Five cables and hoses, side by side in a band 60 mm wide and 18 mm thick, leave a robot's hollow iron arm through a window and slide 135 mm in and out each time the elbow swings through its range. This part lines the way out so that they never rub on the iron. The window is 116 x 70 mm, centred in a flat collar of 152 x 84 mm, and the collar has an M6 thread 67 mm to each side of the centre on the long axis. Some grease and dust reach it, and it must stay tight for years without attention. Production takes 600 a year.

Cable jackets sliding thousands of times need a smooth, slippery edge. Acetal gives that without grease, and a flat plate can be milled from sheet, rounded edges included, with no mould.

The plate covers the whole collar and is 10 mm thick. Its eye is 84 x 40 mm. That leaves the band 12 mm free at each end and 11 mm on each face, and it keeps the lines 15 mm or more from the iron. Both edges of the eye are rounded to 4 mm, because the lines bend over one edge going out and the other coming back.

Acetal creeps under a screw head and the joint would go slack. The two holes are therefore 9.4 mm, to take steel sleeves as long as the plate is thick. The M6 screws tighten on steel, each through a 12 mm washer that reaches 1.3 mm past the hole's edge, and the plate is merely held.

The model, in build123d:

```python
"""Window guide. The harness slides in its eye, and so keeps 15 off the iron of the window; its screws are drawn down on steel sleeves."""

import math
from build123d import *

SIDES = (1, -1)
GUIDE, GUIDE_T, GUIDE_EYE, GUIDE_EDGE_R, GUIDE_SCREW_X = (152, 84, 12), 10, (84, 40, 14), 4, 67
GUIDE_SLEEVE = (6.4, 9, GUIDE_T)


def outline(points):
    """The face within corners (u, v) or (u, v, radius)."""
    if sum(a[0] * b[1] - a[1] * b[0] for a, b in zip(points, [*points[1:], points[0]])) < 0:
        points = points[::-1]
    at, arcs = [Vector(p[0], p[1]) for p in points], []
    for k, p in enumerate(at):
        r = points[k][2] if len(points[k]) > 2 else 0
        a, b = (at[k - 1] - p).normalized(), (at[(k + 1) % len(at)] - p).normalized()
        half = math.radians(a.get_angle(b)) / 2
        arcs.append((p + a * r / math.tan(half), p + (a + b).normalized() * (r / math.sin(half) - r), p + b * r / math.tan(half)) if r else (p,))
    edges = []
    for arc, after in zip(arcs, arcs[1:] + arcs[:1]):
        edges += [Edge.make_three_point_arc(*arc)] if len(arc) > 1 else []
        edges += [Edge.make_line(arc[-1], after[0])] if (arc[-1] - after[0]).length > 1e-6 else []
    return Face(Wire(edges))


def disc(r, u=0, v=0):
    return Face(Wire.make_circle(r)).moved(Pos(u, v))


def span(u0, u1, v0, v1, r=0):
    return outline([(u0, v0, r), (u1, v0, r), (u1, v1, r), (u0, v1, r)])


def oblong(w, h, r=0, u=0, v=0):
    return span(u - w / 2, u + w / 2, v - h / 2, v + h / 2, r)


GUIDE_SCREWS = [(s * GUIDE_SCREW_X, 0) for s in SIDES]


def guide_outline():
    return oblong(*GUIDE) - oblong(*GUIDE_EYE) - [disc(GUIDE_SLEEVE[1] / 2 + 0.2, *at) for at in GUIDE_SCREWS]


with BuildPart() as guide:
    extrude(guide_outline(), GUIDE_T)
    fillet([e for f in guide.faces().filter_by(Axis.Z) for e in f.inner_wires().sort_by(SortBy.LENGTH)[-1].edges()], GUIDE_EDGE_R)

result = guide.part
```
